In a desk toy's quiet little gear train, this part takes the drive from a motor's worm and passes it on to the next gear. Heights are measured from the lower thrust face on its axle.

- Axle: fixed, 1 mm steel. The upper thrust face is at 4.2 mm.
- Worm: single start, module 0.3, 20° pressure angle, pitch diameter 3.6 mm, acetal, with threads thinned by 0.05 mm. Its axis crosses at height 0.95 mm, 4.8 mm from the axle. It must turn 20 times for one turn of this part.
- Next gear: 32 teeth of module 0.3, shifted by −0.4 module, 6 mm from the axle, at heights 2.15 to 3.65 mm. It must turn once for four turns of this part.
- Speed 500 rpm; torque up to 0.45 mN m.
- Indoor air, greased once.
- Needed: 50,000 a year.

The ratios fix the teeth: 20 for the worm and 8 for the next gear, both of module 0.3. I mould wheel and pinion as one piece in PA6, which runs quietly against an acetal worm.

The wheel's teeth are straight, though the worm's lead is 4.8°. The thinned threads leave room for that, and the mould opens without any turning core. The wheel is 1.6 mm wide and centred on the worm's axis.

The pinion's teeth are shifted outward by 0.4 module, which thickens their weak roots and matches the mate's −0.4. At 0.45 mN m on a 1.2 mm pitch radius they carry under 0.4 N. The whole piece is 3.9 mm long and leaves 0.3 mm of end play between the thrust faces.

A 1.1 mm bore runs freely on the axle, with a chamfer at the wheel's end to find it. Only 0.4 mm of wall remains between the bore and the pinion's roots, the thinnest place.

The model, in CadQuery:

```python
"""Neck wheel. Its origin lies on the axle, at the wheel's lower face: 0.15 mm above the lower thrust face when the end play is shared equally.
The constants that end in _Z are heights in the whole toy; only their differences count here."""

from math import acos, cos, degrees, pi, radians, sin, tan
import cadquery as cq

RUN_PLAY = 0.1
MODULE = 0.3
PRESSURE_ANGLE = 20
TOOTH_THINNING = 0.03
WHEEL_TEETH = 20
WHEEL_WIDE = 1.6
NECK_PINION_TEETH = 8
NECK_SHIFT = 0.4
AXLE_D = 1


def polar(centre, radius, angle):
    return centre[0] + radius * cos(radians(angle)), centre[1] + radius * sin(radians(angle))


CASE_Z = (5.4, 16.9)
CASE_WALL = 1.1
CASE_FLOOR_Z = CASE_Z[0] + CASE_WALL
NECK_MOTOR_FLATS = 8
NECK_MOTOR_Z = CASE_FLOOR_Z + NECK_MOTOR_FLATS / 2
WHEEL_Z = NECK_MOTOR_Z - WHEEL_WIDE / 2
WHEEL_TOP_Z = 13.6


def teeth(module, count, shift=0):
    """Involute teeth; the first points along +x."""
    pitch = module * count / 2
    base = pitch * cos(radians(PRESSURE_ANGLE))
    root, tip = pitch + module * (shift - 1.25), pitch + module * (shift + (0.85 if shift > 0 else 1))
    involute = lambda r: tan(acos(base / r)) - acos(base / r)
    thick = module * (pi / 2 + 2 * shift * tan(radians(PRESSURE_ANGLE))) - TOOTH_THINNING
    half = lambda r: degrees(thick / (2 * pitch) + involute(pitch) - involute(max(r, base)))
    start = max(base, root + 0.02)
    middle = (2 * start + tip) / 3
    flank = lambda r, side, k: polar((0, 0), r, 360 * k / count + side * half(r))
    outline = cq.Workplane("XY").moveTo(*flank(root, -1, 0))
    for k in range(count):
        if k:
            outline = outline.lineTo(*flank(root, -1, k))
        outline = (
            outline.lineTo(*flank(start, -1, k))
            .threePointArc(flank(middle, -1, k), flank(tip, -1, k))
            .lineTo(*flank(tip, 1, k))
            .threePointArc(flank(middle, 1, k), flank(start, 1, k))
            .lineTo(*flank(root, 1, k))
        )
    return outline.close()


wide = WHEEL_WIDE
long = WHEEL_TOP_Z - WHEEL_Z
bore = AXLE_D + RUN_PLAY
lead_in = 0.2  # a chamfer at the mouth of the bore

wheel = teeth(MODULE, WHEEL_TEETH).extrude(wide)
pinion = teeth(MODULE, NECK_PINION_TEETH, NECK_SHIFT).extrude(long)

result = (
    wheel.union(pinion)
    .faces("<Z")
    .workplane(origin=(0, 0, 0))
    .cskHole(bore, bore + 2 * lead_in, 90)
)
```
